Please design the base of a 255 kg robot arm, 1,500 a year, for dust and splashes. Datum: waist axis at floor level, x forward, z up.

- Floor: M16 bolts on a 290 mm square; 12 mm pins at (±105, −155).
- Top: a greased reducer, 172 mm across, seats at z 205, with nine M12 threads on a 142 mm circle. It tilts with 3,450 N m.
- Axis: a 70 mm cable tube, pressed in from z 182 to 198.
- End stop: a 35 mm pin at (−200, 0), 45 mm deep from z 209; 50 kN sideways at z 262 in a crash.
- Zero: a 3 mm pin at (−146, 0), z 195.
- Back: a connector plate on x −255, y ±120, z 22 to 180. Its parts fill y ±100, z 42 to 159, and need a dry room 130 mm deep.
- Cables leave that room through a 116 × 50 mm entry frame, centred at y 0, z 66, on a face at x −100.

The base must be stiff, and no joint has to move its weight, so it is ductile iron, sand cast foot down around two cores. One core forms the cable well under the reducer, the other the terminal room; a 10 mm partition keeps them apart.

The round wall is about 14 mm thick and the top 32 mm, because the reducer's screws come up through it from the well. The worst of them sees 4 × 3,450 / (9 × 0.142) = 10.8 kN.

The foot is 340 mm square. Tipping over its edge, each of two floor bolts holds 3,450 / (2 × 0.315) = 5.5 kN, under which there are 22 mm of iron. Two ribs run to the front bolts.

A deep boss inside the terminal room backs the stop pin; a crash test must prove it. Around the cable tube, a 96 mm gallery collects the reducer's grease and drains it through a drilled way to the side.

CAD program (FreeCAD, mm):

```python
"""Base."""

import math
import FreeCAD as App
import Part
from FreeCAD import Vector

TOP = App.Placement()
FRONT = App.Placement(Vector(), App.Rotation(Vector(1, 1, 1), 120))  # u along y, v along z, normal +x
SIDE = App.Placement(Vector(), App.Rotation(Vector(1, 0, 0), 90))  # u along x, v along z, normal -y
LEAD = 0.5  # lead-in chamfers
STOCK = 3  # on the machined faces of castings
PLUG_THREAD = 14  # at the mouth of a grease passage
PITCH = {3: 0.5, 4: 0.7, 5: 0.8, 6: 1.0, 8: 1.25, 10: 1.5, 12: 1.75, 16: 2.0}
CLEAR = {3: 3.4, 4: 4.5, 5: 5.5, 6: 6.6, 8: 9, 10: 11, 12: 13.5, 16: 18}
COUNTERBORE = {4: 8, 5: 10, 6: 11, 8: 15, 10: 18, 12: 20, 16: 26}


class Holes:
    """Like holes that start at a level of a plane and run with (+1) or against (-1) its normal."""

    def __init__(self, on, level, way, points, d, depth, kind="plain", recess=(), pitch=0, run_out=2):
        self.on, self.level, self.way, self.points = on, level, way, points
        self.d, self.depth = d, depth
        self.kind = kind  # plain, tap, ream, jig (reamed to the cone of a twist drill), passage (drilled, its mouth tapped), bore (flat floor) or seat (flat floor, H7, lead-in)
        self.recess = recess  # diameter and height of a counterbore above the level
        self.pitch = pitch
        self.run_out = run_out  # pitches that the drill goes past the thread


class Facing:
    """A machined flat: all that stands within `height` before the level goes, inside `corners` if they are given."""

    def __init__(self, on, level, way, corners=(), height=8):
        self.on, self.level, self.way = on, level, way
        self.corners, self.height = corners, height


def polar(radius, angle):
    return radius * math.cos(math.radians(angle)), radius * math.sin(math.radians(angle))


def circle(diameter, count, start=0):
    return [polar(diameter / 2, start + 360 * k / count) for k in range(count)]


def grid(us, vs):
    return [(u, v) for u in us for v in vs]


def rect(u0, u1, v0, v1, r=0):
    return [(u0, v0, r), (u1, v0, r), (u1, v1, r), (u0, v1, r)]


def oblong(width, height, r=0, about=(0, 0)):
    return rect(about[0] - width / 2, about[0] + width / 2, about[1] - height / 2, about[1] + height / 2, r)


def tapped(on, level, way, points, size, depth):
    return Holes(on, level, way, points, size, depth, "tap", pitch=PITCH[size])


def cleared(on, level, way, points, size, depth, recess):
    return Holes(on, level, way, points, CLEAR[size], depth, "plain", (COUNTERBORE[size], recess))


def seat(on, level, way, d, depth, at=(0, 0)):
    return Holes(on, level, way, [at], d, depth, "seat")


def bore(on, level, way, d, depth, at=(0, 0)):
    return Holes(on, level, way, [at], d, depth, "bore")


def passage(on, level, at, depth):
    """A drilled grease way, shut by an M10 x 1 taper plug."""
    return Holes(on, level, -1, [at], 10, depth, "passage", pitch=1)


def zero_mark(on, level, way, at):
    """Takes a mastering pin of J1, J4 or J5; the two pins of an axis stand square to each other, and meet tip to tip at its zero."""
    return Holes(on, level, way, [at], 3, 6, "jig")


J1_CARRIER = 172  # of the hollow cycloidal reducer RV-120C
J1_STOP_RADIUS = 200
J1_STOP_D, J1_STOP_DEEP = 35, 45
FOOT, FOOT_HEIGHT, FOOT_HOLES = 340, 24, 290
BASE_BACK, BASE_CEILING, J1_FACE = -255, 175, 205
FLOOR_BOLTS = cleared(TOP, FOOT_HEIGHT - 2, -1, grid([-FOOT_HOLES / 2, FOOT_HOLES / 2], [-FOOT_HOLES / 2, FOOT_HOLES / 2]), 16, FOOT_HEIGHT - 2, 3)
J1_CARRIER_BOLTS = cleared(TOP, BASE_CEILING, 1, circle(142, 9), 12, J1_FACE - BASE_CEILING, 4)
FOOT_FIXTURE = Holes(TOP, FOOT_HEIGHT, -1, grid([-75, 75], [-157, 157]), 8, 28)  # for machining
BOSS_FIXTURE = Holes(TOP, J1_FACE + 7, -1, circle(142, 3, 20), 8, 40)
J1_BUFFER = seat(TOP, J1_FACE + 4, -1, J1_STOP_D, J1_STOP_DEEP, (-J1_STOP_RADIUS, 0))
BASE_MARK = zero_mark(TOP, 195, -1, (-146, 0))
PARTITION, ROOM_FLOOR = (-100, -90), 11  # they seal the terminal room from the cable well, which drains under the foot
ENTRY_AT = (0, 66)
ENTRY_WINDOW = (78, 36)
ENTRY_SCREWS = [(ENTRY_AT[0] + u, ENTRY_AT[1] + v) for u, v in grid([-50, 50], [-15, 15])]
PANEL_OPENING = rect(-102, 102, 38, 164, 8)
PANEL_SCREWS = grid([-111, 111], [34, 101, 168])
GALLERY, GALLERY_FLOOR, J1_OUTLET_ANGLE = 96, J1_FACE - 7, 100
GALLERY_DRAIN = Holes(TOP, GALLERY_FLOOR, -1, [polar(44, J1_OUTLET_ANGLE)], 7, 13)
J1_OUTLET = passage(App.Placement(Vector(), App.Rotation(Vector(0, 0, 1), J1_OUTLET_ANGLE)) * FRONT, 140.5, (0, 184), 99)

BASE_CUTS = [
    Facing(TOP, 0, 1), J1_CARRIER_BOLTS, Facing(TOP, 4, 1, rect(122, 186, -11, 11, 10)),
    Facing(TOP, J1_FACE + 4, -1), seat(TOP, J1_FACE + 4, -1, J1_CARRIER, 4), bore(TOP, J1_FACE, -1, GALLERY, J1_FACE - GALLERY_FLOOR), seat(TOP, GALLERY_FLOOR, -1, 70, 27), GALLERY_DRAIN,
    FLOOR_BOLTS, Holes(TOP, 0, 1, grid([-105, 105], [-155]), 12, FOOT_HEIGHT + 1, "ream"), J1_BUFFER,
    Facing(FRONT, BASE_BACK, 1, height=10), tapped(FRONT, BASE_BACK, 1, PANEL_SCREWS, 6, 11), tapped(FRONT, PARTITION[0], 1, ENTRY_SCREWS, 5, 12)]


def outline(corners, on=TOP, level=0):
    """A closed wire through corners (u, v, radius)."""
    points, bends = [Vector(u, v, level) for u, v, _ in corners], []
    for k, (p, (_, _, r)) in enumerate(zip(points, corners)):
        bend = (p, p, p)
        if r:
            a = (points[k - 1] - p).normalize()
            b = (points[(k + 1) % len(points)] - p).normalize()
            half = math.acos(a.dot(b)) / 2
            bend = (p + a * (r / math.tan(half)), p + (a + b).normalize() * (r / math.sin(half) - r), p + b * (r / math.tan(half)))
        bends.append([on.multVec(q) for q in bend])
    edges = []
    for bend, following, corner in zip(bends, bends[1:] + bends[:1], corners):
        if corner[2]:
            edges.append(Part.Arc(*bend).toShape())
        edges.append(Part.makeLine(bend[2], following[0]))
    return Part.Wire(edges)


def lofted(*sections):
    """A solid through sections (level, corners)."""
    return Part.makeLoft([outline(corners, TOP, level) for level, corners in sections], True, True)


def drafted(u0, u1, v0, v1, r, start, end, angle=1.5):
    """A rounded block that narrows by its draft from start to end."""
    by = abs(end - start) * math.tan(math.radians(angle))
    return lofted((start, rect(u0, u1, v0, v1, r)), (end, rect(u0 + by, u1 - by, v0 + by, v1 - by, r - by)))


def prism(on, corners, start, end):
    return Part.Face(outline(corners, on, start)).extrude(on.Rotation.multVec(Vector(0, 0, end - start)))


def revolved(corners):
    """A solid of revolution from corners (radius, level, corner radius)."""
    face = Part.Face(outline([(*c, 0)[:3] for c in corners], SIDE))
    return face.revolve(Vector(0, 0, 0), Vector(0, 0, 1), 360)


def boss(at, d, start, end, angle=0.0):
    """A round boss, d across at its start, that narrows by its draft."""
    solid = revolved([(0, start), (d / 2, start), (d / 2 - abs(end - start) * math.tan(math.radians(angle)), end), (0, end)])
    return solid.translated(Vector(at[0], at[1], 0))


def mouths(holes):
    """The place of each hole's mouth, with z out of the hole."""
    turn = App.Rotation(Vector(1, 0, 0), 180 if holes.way > 0 else 0)
    return [holes.on * App.Placement(Vector(u, v, holes.level), turn) for u, v in holes.points]


def drilled_depth(holes):
    return holes.depth + {"tap": holes.run_out * holes.pitch, "ream": 1}.get(holes.kind, 0)


def hole_profile(holes):
    r, core = holes.d / 2, round(holes.d - holes.pitch, 1) / 2
    if holes.recess:
        top = [(0, holes.recess[1]), (holes.recess[0] / 2, holes.recess[1]), (holes.recess[0] / 2, 0), (r, 0)]
    elif holes.kind == "seat":
        top = [(0, 0), (r + LEAD, 0), (r, -LEAD)]
    else:
        top = [(0, 0), (r, 0)]
    if holes.kind == "jig":
        return top + [(r, -holes.depth), (0, -holes.depth - r * math.tan(math.radians(31)))]
    if holes.kind == "passage":
        return top + [(r, -PLUG_THREAD), (core, -PLUG_THREAD), (core, -holes.depth), (0, -holes.depth - core * math.tan(math.radians(31)))]
    if holes.kind in ("tap", "ream"):
        core, deep = core - 0.1 * (holes.kind == "ream"), drilled_depth(holes)
        return top + [(r, -holes.depth), (core, -holes.depth), (core, -deep), (0, -deep - core * math.tan(math.radians(20)))]
    return top + [(r, -holes.depth), (0, -holes.depth)]


def machine(piece, features):
    """Cuts flats and holes from a piece."""
    for f in features:
        if isinstance(f, Facing):
            piece = piece.cut(prism(f.on, f.corners or oblong(2000, 2000), f.level, f.level - f.way * f.height))
    holes = [revolved(hole_profile(f)).transformed(place.toMatrix()) for f in features if isinstance(f, Holes) for place in mouths(f)]
    return piece.cut(holes)


def base_skin():
    skin = drafted(BASE_BACK - 6, -60, -131, 131, 12, -STOCK, 194, 1.2)
    skin = skin.makeFillet(6, [e for e in skin.Edges if abs(e.CenterOfMass.z - 194) < 0.01])
    skin = skin.fuse(revolved([(0, 0), (166, 0), (166, FOOT_HEIGHT - 2), (153, FOOT_HEIGHT + 4, 10), (138, 198, 16), (97, 198, 4), (95, J1_FACE + 7), (0, J1_FACE + 7)]))
    skin = skin.fuse(drafted(-FOOT / 2, FOOT / 2, -FOOT / 2, FOOT / 2, 26, -STOCK, FOOT_HEIGHT))
    skin = skin.fuse(boss(J1_BUFFER.points[0], 72, 185, J1_FACE + 7, 5))
    for angle in (-45, 45):  # ribs to the front bolts
        rib = lofted((FOOT_HEIGHT - 1, rect(130, 184, -9, 9, 5)), (150, rect(125, 146, -6, 6, 4)))
        skin = skin.fuse(rib.rotated(Vector(0, 0, 0), Vector(0, 0, 1), angle))
    return skin.removeSplitter()


def base_rooms():
    well = revolved([(0, -STOCK), (141, -STOCK), (126, BASE_CEILING - 2, 14), (32, BASE_CEILING - 2), (31, J1_FACE + 7), (0, J1_FACE + 7)])
    well = well.common(Part.makeBox(400, 400, 400, Vector(PARTITION[1], -200, -100)))
    well = well.fuse(prism(FRONT, oblong(*ENTRY_WINDOW, 8, ENTRY_AT), PARTITION[0], 0))

    terminals = prism(FRONT, rect(-114, 114, ROOM_FLOOR, BASE_CEILING - 2), BASE_BACK + 14, PARTITION[0])
    terminals = terminals.makeFillet(8, terminals.Edges)
    terminals = terminals.cut(boss(J1_BUFFER.points[0], 64, BASE_CEILING, 156, 5))
    terminals = terminals.fuse(prism(FRONT, PANEL_OPENING, BASE_BACK - 10, BASE_BACK + 20))
    return [well, terminals]


piece = base_skin()
for room in base_rooms():
    piece = piece.cut(room)
cuts = [FOOT_FIXTURE, BOSS_FIXTURE, *BASE_CUTS, BASE_MARK, J1_OUTLET]

result = machine(piece, cuts).removeSplitter()
Part.show(result)
```
